Two of these pin an anti-theft cage to a gate motor, which makes 6,000 a year. Each is welded into a 5 mm front plate and pushed by hand through the motor.

Distances are from the plate's front face, along the axis. The plate stands 7° off square and has a 13 mm hole. Next comes a slot 14 mm high in the cage's front, then a plain 14 mm bore through the gearbox, and last a slot 17 mm wide and 14 high in a 6 mm tab, whose far face is at 193 mm. The slots may sit 4 mm low when the pin arrives. Locked, the pin should pass the tab by at least 5 mm at full diameter, even when pulled 1 mm forward. The gate passes at 223 mm.

A 500 N lift on the cage is shared by four slots, whose middles lie up to 10 mm from the ends of the bore. Expect rain.

The 14 mm bore sets the diameter: 12 mm passes with 1 mm all round. Strength is no issue. At 125 N on a 10 mm overhang the bending stress is about 7 MPa, so weldable S235 bright bar will do.

The length is 214 mm. Of that, 4 mm stands out of the front plate, enough for a ring of weld even on the slanted face. The far end passes the tab by 16.8 mm, and 8.8 mm of this has the full diameter.

The last 8 mm taper to a 4 mm point. In a 14 mm high slot that point still enters when the slot is 5 mm off, so it picks up a cage that sits low. The bar is sawn, then pointed in a lathe, where the welded end also gets a 1 mm chamfer. There is no head to forge. Zinc plating follows the welding.

The part in FreeCAD (millimetres):

```python
"""Rod. Sawn bar with a turned point. Origin at the welded end."""

import FreeCAD as App
import Part
from FreeCAD import Vector

ROD_D = 12
ROD_CHAMFER = 1
ROD_L, TIP_D, TIP_L = 214, 4, 8  # the point finds the slots when the cage sits low

chamfer = Part.makeCone(ROD_D / 2 - ROD_CHAMFER, ROD_D / 2, ROD_CHAMFER)
bar = Part.makeCylinder(ROD_D / 2, ROD_L - TIP_L - ROD_CHAMFER, Vector(0, 0, ROD_CHAMFER))
tip = Part.makeCone(ROD_D / 2, TIP_D / 2, TIP_L, Vector(0, 0, ROD_L - TIP_L))

rod = bar.multiFuse([chamfer, tip]).removeSplitter()

result = rod
Part.show(result)
```
